- Job: the fixed body of a squeeze exerciser. It anchors rubber bands at one end, guides a sliding finger piece, and carries a palm bar at the other end.
- Datum: x = 0 at the palm bar's flat pads, running toward the band end; y from the centre line.
- Palm bar (ABS): sockets at y = ±67.7, 7.9 mm wide by 8.7 mm thick at the mouth, at least 7 mm deep.
- Finger piece: two channels of 5.3 mm radius on y = ±66.5, open outward at 10.6 mm high. It is 74 mm long, travels 61.5 mm, and is threaded on from x = 0.
- Bands: up to eight loops, 89 mm long flat, 6.4 or 3.2 mm wide. Both ends of each anchor here; a single band must sit central.
- A removable stop on each rail pushes 95 N toward the band end. Its two teeth, one per face, are 3.1 mm wide, 2.3 mm deep and 4.5 mm long along the rail, and it sets in steps of 7 mm or less.
- Bands pull 270 N in all.
- Sweat and soapy water. 50,000 a year.

The band pull bends the far end and compresses two long rails, so stiffness matters as much as strength. I choose ABS, which also cements to the palm bar. Its injection mould is two plain halves that part in the middle plane.

The band end is an I-beam, 16 mm deep with 2.5 mm flanges: 270 N at mid-span gives about 19 MPa. Nine T-headed pegs at 12.5 mm pitch leave a middle one for a single band.

The rails are 10 mm round, for 0.3 mm of play, with a flat on each face. Pockets of 4.8 x 3.4 mm at 6.3 mm pitch take the teeth and core out the rail, leaving a 2 mm web. Each rail carries 135 N and buckles at about 260 N with hinged ends.

The rails end in feet that turn outward, 9 mm thick, so the 10.6 mm channels pass over them. Gussets brace the feet. Tenons 7.6 x 8.4 mm leave 0.1 to 0.15 mm a side for cement, and their chamfered tips help them enter.

The part in FreeCAD (millimetres):

```python
"""Frame. Here x = 0 is the peg bar's outer face, and x runs toward the palm bar, whose pads lie at x = 160."""

import math

import FreeCAD as App
import Part
from FreeCAD import Vector

DRAFT = 1
SLOPE = math.tan(math.radians(DRAFT))
WALL = 2.5
THICK = 15  # peg bar and slider
EDGE_R = 0.6  # edges that bands and fingers touch
RAIL_Y, RAIL_D, RAIL_FLAT = 66.5, 10, 4.5
BAR_W, BAR_END, SHOULDER_X = 16, 12, 24.5
BAR_R_OUT, BAR_R_IN = 21, 7.5
PEGS, PEG_PITCH, PEG_W, PEG_R, PEG_ROOT_R = 9, 12.5, 2.5, 0.5, 0.8
PEG_OUT, PEG_NOTCH, PEG_STEM, PEG_HEAD, PEG_CROWN = 7.5, 4.7, 4, 12, 0.6
POCKETS, POCKET_PITCH, POCKET_X = 22, 6.3, 22.2  # the row runs on under the finger piece and on the back
POCKET_L, POCKET_W, POCKET_WEB = 4.8, 3.4, 2
PAD_X, FOOT_T, FOOT_H, FOOT_R, SEAM = 160, 3, 9.7, 1.5, 0.6
GUSSET_L, GUSSET_T = 7.5, 2
TENON_L, TENON_W, TENON_T, TENON_Y = 6, 7.6, 8.4, RAIL_Y + 1.2
TENON_CORE, TENON_LEAD = 4.2, 0.8
CEMENT = 0.1  # solvent cement round each tenon
SPRUE_X, SPRUE_D = BAR_W / 2, 3.5  # on the back of the peg bar's web

ORIGIN, Y_AXIS, Z_AXIS = Vector(0, 0, 0), Vector(0, 1, 0), Vector(0, 0, 1)
TOL = 0.01


def both_rails(part):
    return [part, part.mirror(ORIGIN, Y_AXIS)]


def profile(points, reach):
    """A prism with its outline in x and z, which reaches equally far to each side of y = 0."""
    outline = Part.makePolygon([Vector(x, -reach, z) for x, z in points + points[:1]])
    return Part.Face(outline).extrude(Vector(0, 2 * reach, 0))


def block(x, y, z, length, width, depth):
    """A drafted block, centred on x and y, that narrows from z."""
    outlines = []
    for inset, level in ((0, z), (abs(depth) * SLOPE, z + depth)):
        a, b = length / 2 - inset, width / 2 - inset
        corners = [(a, b), (-a, b), (-a, -b), (a, -b), (a, b)]
        outlines.append(Part.makePolygon([Vector(x + dx, y + dy, level) for dx, dy in corners]))
    return Part.makeLoft(outlines, True, True)


def rounded_block(width, height, radius, z, depth):
    """A drafted block, centred on the shoulders, that narrows from z."""
    x, y = width / 2 - radius, height / 2 - radius
    corners = [(x, y, 0), (-x, y, 90), (-x, -y, 180), (x, -y, 270)]
    outlines = []
    for r, level in ((radius, z), (radius - abs(depth) * SLOPE, z + depth)):
        arcs = [
            Part.makeCircle(r, Vector(SHOULDER_X + dx, dy, level), Z_AXIS, start, start + 90)
            for dx, dy, start in corners
        ]
        edges = []
        for arc, following in zip(arcs, arcs[1:] + arcs[:1]):
            edges += [arc, Part.makeLine(arc.Vertexes[-1].Point, following.Vertexes[0].Point)]
        outlines.append(Part.Wire(edges))
    return Part.makeLoft(outlines, True, True)


def peg_bar(inset, wide, narrow):
    """The peg bar's outline, less the inset, drafted from the height wide to the height narrow, where it is rounded."""
    depth = narrow - wide
    end = inset + abs(depth) * SLOPE  # the inset at the narrow face
    outer = rounded_block(2 * (SHOULDER_X - inset), 2 * (RAIL_Y - inset) + BAR_END, BAR_R_OUT - inset, wide, depth)
    inner = rounded_block(2 * (SHOULDER_X - BAR_W + end), 2 * (RAIL_Y + end) - BAR_END, BAR_R_IN + end, narrow, -depth)
    shoulder = profile(
        [(-WALL, wide), (SHOULDER_X - inset, wide), (SHOULDER_X - end, narrow), (-WALL, narrow)], 2 * RAIL_Y
    )
    bar = outer.cut(inner).common(shoulder)
    return bar.makeFillet(EDGE_R, [e for e in bar.Edges if abs(e.CenterOfMass.z - narrow) < TOL])


def chamfer_end(part, size):
    """Chamfer the edges of the face at the far end in x, except the one at z = 0."""
    face = max(part.Faces, key=lambda f: f.CenterOfMass.x)
    return part.makeChamfer(size, [e for e in face.Edges if e.CenterOfMass.z > size])


# Peg bar, curving round to a shoulder at each rail
frame = peg_bar(0, 0, THICK / 2)

# Round rails with a flat on each face, ending in feet that turn outward
rail_start = SHOULDER_X - WALL / 2
foot = block(PAD_X, RAIL_Y + FOOT_H / 2, 0, 2 * FOOT_T, FOOT_H, RAIL_FLAT)
pad = profile([(0, 0), (PAD_X, 0), (PAD_X - RAIL_FLAT * SLOPE, RAIL_FLAT), (0, RAIL_FLAT)], 2 * RAIL_Y)
rail = Part.makeCylinder(
    RAIL_D / 2, PAD_X + FOOT_T - rail_start, Vector(rail_start, RAIL_Y, 0), Vector(1, 0, 0)
)
rail = rail.fuse(foot).common(pad).removeSplitter()
top_edges = [e for e in rail.Edges if e.CenterOfMass.z > RAIL_FLAT - TOL]
rail = rail.makeFillet(FOOT_R, [max(top_edges, key=lambda e: e.CenterOfMass.y)])
rail = chamfer_end(rail, SEAM)
frame = frame.multiFuse(both_rails(rail))

# Gussets and tenons
heel = PAD_X - FOOT_T + EDGE_R
gusset = Part.Face(Part.makePolygon([
    Vector(heel - GUSSET_L, RAIL_Y + RAIL_D / 2 - EDGE_R, 0),
    Vector(heel, RAIL_Y, 0),
    Vector(heel, RAIL_Y + FOOT_H - SEAM / 2, 0),
    Vector(heel - GUSSET_L, RAIL_Y + RAIL_D / 2 - EDGE_R, 0),
])).extrude(Vector(0, 0, GUSSET_T / 2))
tenon = block(
    PAD_X + (TENON_L - FOOT_T / 2) / 2, TENON_Y, 0, TENON_L + FOOT_T / 2, TENON_W, TENON_T / 2
)
tenon = chamfer_end(tenon, TENON_LEAD)
frame = frame.multiFuse(both_rails(gusset) + both_rails(tenon))

# Pegs: a stem and a crowned T-head
peg = profile([
    (WALL / 2, 0), (WALL / 2, PEG_STEM / 2), (-PEG_NOTCH, PEG_STEM / 2), (-PEG_NOTCH - PEG_CROWN / 2, PEG_HEAD / 2),
    (PEG_CROWN - PEG_OUT, PEG_HEAD / 2), (-PEG_OUT, 0),
], PEG_W)
outer_edges = [e for e in peg.Edges if e.CenterOfMass.x < 0 and e.CenterOfMass.z > PEG_R]
peg = peg.makeFillet(EDGE_R, [e for e in outer_edges if abs(e.CenterOfMass.y) < PEG_R])
peg = peg.common(block(0, 0, 0, 3 * PEG_OUT, PEG_W, THICK / 2))
outer_edges = [e for e in peg.Edges if e.CenterOfMass.x < 0 and e.CenterOfMass.z > PEG_R]
peg = peg.makeFillet(PEG_R, [e for e in outer_edges if abs(e.CenterOfMass.y) > PEG_R])
pegs = [peg.translated(Vector(0, (i - (PEGS - 1) / 2) * PEG_PITCH, 0)) for i in range(PEGS)]
frame = frame.multiFuse(pegs).removeSplitter()
roots = []
for edge in frame.Edges:
    centre = edge.CenterOfMass
    if abs(centre.x) < PEG_R and abs(centre.y) < RAIL_Y and PEG_R < centre.z < PEG_STEM / 2 + PEG_R:
        roots.append(edge)
frame = frame.makeFillet(PEG_ROOT_R, roots)
frame = frame.fuse(frame.mirror(ORIGIN, Z_AXIS)).removeSplitter()

# Recesses leave the peg bar an I-beam
recess = peg_bar(WALL, THICK / 2, WALL / 2)
frame = frame.cut(recess).cut(recess.mirror(ORIGIN, Z_AXIS))

# Pockets for the clips' teeth; the first and the last are cut short
pockets = []
for i in range(POCKETS):
    left = max(POCKET_X + i * POCKET_PITCH, SHOULDER_X)
    right = min(POCKET_X + i * POCKET_PITCH + POCKET_L, PAD_X - FOOT_T)
    pocket = block((left + right) / 2, RAIL_Y, -RAIL_FLAT, right - left, POCKET_W, RAIL_FLAT - POCKET_WEB / 2)
    pockets += both_rails(pocket)
pockets = Part.makeCompound(pockets)
frame = frame.cut(pockets).cut(pockets.mirror(ORIGIN, Z_AXIS))

# The tenons are cored from both faces
core = block(
    PAD_X + CEMENT + TENON_CORE / 2, TENON_Y, -TENON_T / 2,
    TENON_CORE, TENON_W - 2 * POCKET_WEB, (TENON_T - POCKET_WEB) / 2,
)
cores = Part.makeCompound(both_rails(core))
frame = frame.cut(cores).cut(cores.mirror(ORIGIN, Z_AXIS))

# The stub of the sprue, clipped level with the flanges, stands where bending stress is nil
sprue = Part.makeCone(
    SPRUE_D / 2, SPRUE_D / 2 - THICK / 2 * SLOPE, THICK / 2, Vector(SPRUE_X, 0, 0), Vector(0, 0, -1)
)

result = frame.fuse(sprue)
Part.show(result)
```
